- Flange round a hatch in the belly of a drone's hollow boom. A motor controller leaves through it, fixed to the hatch cover.
- Datum: centre of the cover's seat; x along the boom, z up into it.
- The boom's skin is open for 95 along x. Inside, the boom is about 28 wide at z 0 and 33 at z 5, and its floor lies some 5 below the seat beyond the opening.
- Cover 86 × 27, held by two M3 screws at x ±38.5.
- Controller 36 × 22 × 12; allow 15 for plugs at each end, as it comes out with them on.
- Carbon rods, 3 thick, run past at y ±15.2, z 6.8.
- The cover and controller pull with a few newtons at most.
- Four per aircraft, 800 a year. -20 to 60 °C, beside a warm cover.

The frame gives the cover a flat seat and threads, and stiffens the edge of a thin skin where it is cut. It is printed in ASA on its flat top, so it needs no supports.

It is 104 mm long, so 4.5 mm at each end reaches past the opening and down to the boom's floor, where it bonds. Its sides follow the boom's inside. The top lies at z 5, just under the rods' lower side at z 5.3.

The window is 68 × 22.6 mm: the controller with its plugs needs 66 × 22. Beside it, bars of about 3 to 5 mm remain. Two 4 mm holes take M3 inserts 4 mm long, with 2.5 mm of material between hole and window.

The model, in build123d:

```python
"""Controller frame."""

import math
from bisect import bisect
from functools import cache
from itertools import accumulate
from build123d import *

GLUE = 0.15  # bond line between a skin and what it holds
SHELL_DRAFT = 1.5  # degrees, at the parting of pod and booms
RUN_OUT = 36  # bodies are faired on past their open ends, and cut there
POD = ((-368, 26, 195, 275, 237, 2.3, 2.3), (-300, 47, 176, 283, 250, 2.4, 2.6), (-220, 65, 162, 294, 266, 2.6, 2.9),
       (-135, 80, 154, 312, 282, 2.8, 3), (-40, 90, 148, 331, 296, 3.4, 3), (60, 94, 146, 337, 300, 3.6, 3),
       (160, 95, 146, 338, 290, 2.9, 3), (260, 94, 146, 338, 268, 2.5, 3), (360, 88, 146, 332, 248, 2.4, 2.8),
       (440, 76, 148, 313, 234, 2.3, 2.6), (510, 56, 159, 280, 222, 2.2, 2.3), (560, 35, 178, 247, 213, 2.1, 2.1),
       (585, 19, 192, 225, 209, 2, 2), (596, 7, 200, 214, 207, 2, 2))
HALF_SPAN, ROOT_Y, ROOT_Z, ANHEDRAL = 1250, 100, 290, 0.5
PLANFORM = ((100, 189, 1.17), (250, 171, 1.06), (406, 154, 1.01), (540, 137, 1), (700, 113, 1), (850, 86, 1), (1000, 49, 1),
            (1100, 12, 1), (1170, -24, 1), (1215, -58, 1), (1240, -88, 0.85), (1250, -112, 0.35))
TRAILING_X = (-135, -169)  # at root and tip
EDGE = 0.6
STATIONS = [(k / 12) ** 2 for k in range(13)]
LOWER = (0, 1.1, 2.05, 2.75, 3.15, 3.25, 3.1, 2.78, 2.34, 1.84, 1.29, 0.67, 0)
BOOM_Y = 406
ROTOR_X = 435
TUBE_Z = 252
KEEL = 238.5
BOOM = ((-579, 13.5, KEEL, 265.5, 252, 2, 2), (-540, 13.5, KEEL, 265.5, 252, 2, 2), (-508, 18, KEEL, 270, 254, 2.1, 2.1),
        (-475, 28, KEEL, 279, 262, 2.4, 2.1), (-435, 33, KEEL, 281, 266, 2.6, 2.2), (-395, 28, KEEL, 281, 264, 2.6, 2.3),
        (-350, 20, KEEL, 279, 260, 2.6, 2.8), (-312, 18, KEEL, 278, 259, 2.6, 3), (-200, 18, KEEL, 279, 259, 2.6, 3),
        (-150, 18, KEEL, 286, 259, 2.8, 3), (-105, 18, KEEL, 292, 259, 3, 3), (115, 18, KEEL, 292, 259, 3, 3),
        (155, 18, KEEL, 286, 259, 2.8, 3), (195, 18, KEEL, 279, 259, 2.6, 3), (312, 18, KEEL, 278, 259, 2.6, 3),
        (350, 20, KEEL, 279, 260, 2.6, 2.8), (395, 28, KEEL, 282, 264, 2.6, 2.3), (435, 33, KEEL, 282, 265, 2.6, 2.2),
        (475, 27, KEEL, 276, 259, 2.3, 2.2), (500, 15, 242, 264, 253, 2, 2), (513, 4, 247, 255, 251, 2, 2))
BOOM_WALL, BOOM_ROUTED_R = 0.7, 4.2
SEAT_Z = 269
SEAT_LENGTH = 82
ESC_X, ESC_Z, ESC, ESC_SCREWS = 255, 244, (36, 22, 12), 77
ESC_WINDOW = 68  # a controller comes out with its plugs on


def sin(degrees):
    return math.sin(math.radians(degrees))


def cos(degrees):
    return math.cos(math.radians(degrees))


def tan(degrees):
    return math.tan(math.radians(degrees))


def between(points, u):
    """Straight interpolation in a table of (u, v) whose u rises."""
    k = min(max(bisect([p[0] for p in points], u), 1), len(points) - 1)
    (u0, v0), (u1, v1) = points[k - 1], points[k]
    return v0 + (v1 - v0) * (u - u0) / (u1 - u0)


def blend(rows, x):
    """The row at x, on fair curves that pass through the given rows and never overshoot them."""
    k = min(max(bisect([r[0] for r in rows], x) - 1, 0), len(rows) - 2)
    step = rows[k + 1][0] - rows[k][0]
    t = (x - rows[k][0]) / step

    def slope(i, column):
        p, q = ((rows[j + 1][column] - rows[j][column]) / (rows[j + 1][0] - rows[j][0]) for j in (max(i - 1, 0), min(i, len(rows) - 2)))
        return 2 * p * q / (p + q) if p * q > 0 else 0

    return [(1 + 2 * t) * (1 - t) ** 2 * rows[k][c] + t * (1 - t) ** 2 * step * slope(k, c)
            + t * t * (3 - 2 * t) * rows[k + 1][c] + t * t * (t - 1) * step * slope(k + 1, c) for c in range(1, len(rows[0]))]


@cache
def contour(rows, x, wall=0, count=24):
    """Evenly spaced (y, z) up the left side of a pod or boom section, wall inside the skin."""
    if wall:
        fine, aft, fore = (contour(rows, x + d, 0, 96) for d in (0, -0.25, 0.25))
        points = []
        for k in range(0, 97, 96 // count):
            (y0, z0), (y1, z1) = fine[max(k - 1, 0)], fine[min(k + 1, 96)]
            ny, nz, _ = Vector((z1 - z0) * (0 < k < 96), y0 - y1).normalized()
            depth = wall * math.hypot(1, 2 * ((fore[k][0] - aft[k][0]) * ny + (fore[k][1] - aft[k][1]) * nz))
            points.append((fine[k][0] - depth * ny, fine[k][1] - depth * nz))
        return points
    half, keel, crown, mid, above, below = blend(rows, x)
    fine = []
    for angle in range(-90, 91):
        high, n = (crown - mid, above) if angle > 0 else (mid - keel, below)
        radius = (cos(angle) ** n + abs(sin(angle)) ** n) ** (-1 / n)
        y = round(half * radius * cos(angle), 9)
        fine.append((y, mid + (high - tan(SHELL_DRAFT) * y) * radius * sin(angle)))
    run = [0, *accumulate(math.dist(a, b) for a, b in zip(fine, fine[1:]))]
    tables = [list(zip(run, column)) for column in zip(*fine)]
    return [tuple(between(table, run[-1] * k / count) for table in tables) for k in range(count + 1)]


def flank(rows, x, wall, side):
    points = [Vector(x, side * y, z) for y, z in contour(rows, x, wall)]
    step = (points[1] - points[0]).length
    ways = [Vector(0, way * side, tan(SHELL_DRAFT)) * step for way in (1, -1)]
    return Edge.make_spline(points, ways, parameters=list(range(len(points))), scale=False)


def hull_stations(rows, start, end):
    """Stations along the skin, which crowd toward both ends."""
    xs = [start + (end - start) * k / 400 for k in range(401)]
    line = [(x, 2 * blend(rows, x)[0]) for x in xs]
    run = [0, *accumulate(math.dist(a, b) for a, b in zip(line, line[1:]))]
    count = round(run[-1] / 16)
    return [between(list(zip(run, xs)), run[-1] * (k / count - 0.06 * sin(360 * k / count))) for k in range(count + 1)]


@cache
def hull(rows, wall=0):
    """The pod or a boom as one smooth solid. With wall, the room inside: it runs out at the ends, except at a boom's nose."""
    past = 0.5 * bool(wall)
    xs = hull_stations(rows, rows[0][0] - RUN_OUT, rows[-1][0] + (past if rows is POD else -wall))
    body = Solid.make_loft([Wire([flank(rows, x, wall, 1), flank(rows, x, wall, -1)]) for x in xs])
    return body.split(Plane.YZ.offset(rows[0][0] - 10 * past))


def stretch(rows, wall, start, end):
    """A hull from start to end."""
    with BuildPart() as part:
        with Locations(((start + end) / 2, 0, TUBE_Z)):
            Box(end - start, 300, 300)
        add(hull(rows, wall), mode=Mode.INTERSECT)
    return part.part


def trailing(y):
    return between([(ROOT_Y, TRAILING_X[0]), (HALF_SPAN, TRAILING_X[1])], y)


def foil_side(nose, tail, table, fullness=1):
    """(x, z) from nose to trailing edge on one side of an aerofoil."""
    chord = nose - tail
    return [(nose - u * chord, t * chord * fullness / 100 + EDGE * u) for u, t in zip(STATIONS, table)]


def wing_side(y, table, wall=0):
    """One side of the wing's section at y, wall inside the skin, with heights counted away from the chord."""
    nose, fullness = blend(PLANFORM, y)
    return [(x, z - wall) for x, z in foil_side(nose - 0.7 * wall, trailing(y) + wall / 2, table, fullness)]


def wing_z(y):
    """Height of the chord plane at y."""
    return ROOT_Z - (y - ROOT_Y) * tan(ANHEDRAL)


def boom_openings():
    """Motor recesses, controller hatches and the wing's bed, seen from the side."""
    bed = [(x, wing_z(BOOM_Y) - z - 0.7) for x, z in wing_side(BOOM_Y, LOWER)[2:]]
    nose, tail = (blend(PLANFORM, BOOM_Y)[0] + 2.4, wing_z(BOOM_Y)), bed[-1]
    with BuildSketch() as openings:
        with BuildLine():
            Spline(nose, (nose[0] - 2.4, nose[1] - 4.2), *bed)
            Polyline(tail, (tail[0] - 12, tail[1] + 0.5), (tail[0] - 12, 310), (nose[0], 310), nose)
        make_face()
        with Locations((ROTOR_X, SEAT_Z), (-ROTOR_X, SEAT_Z)):
            RectangleRounded(SEAT_LENGTH, 30, BOOM_ROUTED_R, align=(Align.CENTER, Align.MIN))
        with Locations((ESC_X, ESC_Z), (-ESC_X, ESC_Z)):
            RectangleRounded(ESC_SCREWS + 18, 20, BOOM_ROUTED_R, align=(Align.CENTER, Align.MAX))
    return openings.sketch


def boom_core(start, end):
    """What fills the boom from start to end, less its openings."""
    with BuildPart() as core:
        add(stretch(BOOM, BOOM_WALL + GLUE, start, end))
        extrude(Plane.XZ * boom_openings(), 50, both=True, mode=Mode.SUBTRACT)
    return core.part


core = Pos(-ESC_X, 0, -ESC_Z) * boom_core(ESC_X - 52, ESC_X + 52)

with BuildPart() as frame:
    add(core)
    split(bisect_by=Plane.XY.offset(4), keep=Keep.BOTTOM)
    extrude(frame.faces().sort_by(Axis.Z)[-1], 1)
    with BuildSketch():
        RectangleRounded(ESC_WINDOW, ESC[1] + 0.6, 2)
        with GridLocations(ESC_SCREWS, 0, 2, 1):
            Circle(2)
    extrude(amount=10, both=True, mode=Mode.SUBTRACT)

result = frame.part
```
